Clamped on a 10 mm upright rod, this stop keeps a probe arm from coming down too far and from swinging while it is down. Take the deck under the collar and the rod's axis as datum. The arm's underside then lies at 18 mm, with a pocket behind the rod that is 6.3 mm wide, runs from 6 mm off the axis out through the arm's side at 9 mm, and has its floor at 22 mm. A 2 N nudge on the arm, 96 mm out, must not swing it. The clamp is an M3 × 10 thumb screw with a plain M3 nut; its 12 mm head must hang clear of the case's edge, 10 mm behind the axis. Users reset the height by hand and wipe off dilute acid. 1,500 of these are wanted yearly.

A single peg can do both jobs: its top stops the arm and its sides stop the swing. It is 6 mm wide in the 6.3 mm pocket and rises to 22 mm, where the pocket's floor lands on it. The last 1.5 mm narrow to 4 mm to find the pocket.

The nudge is 192 N mm, or about 25 N at the peg, 7.6 mm from the axis. Acting some 11 mm above the ring, it bends the root with 15 MPa, well within glass-filled nylon, which also stands up to the clamp.

The ring is 17 mm across and 8.5 mm high with a 10.2 mm bore. A boss to the rear takes the screw at 3.5 mm height; when its tip meets the rod, its head is still past the case's edge. The nut drops into a pocket from below and can't turn, so no thread wears in the plastic. Bore and pocket are cored from the sole; one slide makes the screw's hole.

The model, in FreeCAD:

```python
"""Stop collar. The arm comes down on the peg behind the rod, which also keeps it from swinging."""

from math import radians, tan

import FreeCAD as App
import Part
from FreeCAD import Vector

DRAFT = 0.6
SOCKET_Z = 132
ROD_D = 10
BEAM_Z = (150, 179)
COLLAR_D, COLLAR_H, PEG, PEG_Z = 17, 8.5, ((-3, 3), (6.3, 8.8)), BEAM_Z[0] + 4


def slope(degrees):
    return tan(radians(degrees))


def post(d, tip, root):
    """A boss or a cored hole: d across at its tip, widening toward its root."""
    height = tip - root
    return Part.makeCone(d / 2 + height * slope(DRAFT), d / 2, height, Vector(0, 0, root))


def rib(x, y, tip, root):
    """An upright rib over those spans at its tip, thicker at its root."""
    wires = []
    for z, grow in ((root, abs(root - tip) * slope(DRAFT)), (tip, 0)):
        x0, x1 = x[0] - grow, x[1] + grow
        y0, y1 = y[0] - grow, y[1] + grow
        wires.append(Part.makePolygon([
            Vector(x0, y0, z), Vector(x1, y0, z), Vector(x1, y1, z), Vector(x0, y1, z), Vector(x0, y0, z),
        ]))
    return Part.makeLoft(wires, True, True)


COLLAR_SCREW_Z, COLLAR_BOSS, COLLAR_NUT_Y = 3.5, 12, 9


def collar_holes():
    """The rod's bore, and the pocket for the thumb screw's nut."""
    return [
        post(ROD_D + 0.2, COLLAR_H, 0),
        rib((-2.8, 2.8), (COLLAR_NUT_Y - 2.55, COLLAR_NUT_Y + 0.05), COLLAR_SCREW_Z + 3.25, 0),
    ]


def collar_screw_hole(end):
    return Part.makeCylinder(3.2 / 2, end - 4, Vector(0, 4, COLLAR_SCREW_Z), Vector(0, 1, 0))


(_, half), top = PEG[0], PEG_Z - SOCKET_Z
collar = post(COLLAR_D, COLLAR_H, 0).fuse(rib((-5, 5), (4, COLLAR_BOSS), COLLAR_H, 0)).removeSplitter()

point = [(-half - 2, 0), (half + 2, 0), (half + 2, top - 4.5), (half - 1, top), (1 - half, top), (-half - 2, top - 4.5)]
outline = Part.Face(Part.makePolygon([Vector(x, 0, z) for x, z in point + point[:1]]))
peg = rib(*PEG, top, COLLAR_H - 1).common(outline.extrude(Vector(0, COLLAR_BOSS, 0)))
collar = collar.fuse(peg).removeSplitter()

for hole in [*collar_holes(), collar_screw_hole(COLLAR_BOSS + 1)]:
    collar = collar.cut(hole)

result = collar.removeSplitter()
Part.show(result)
```
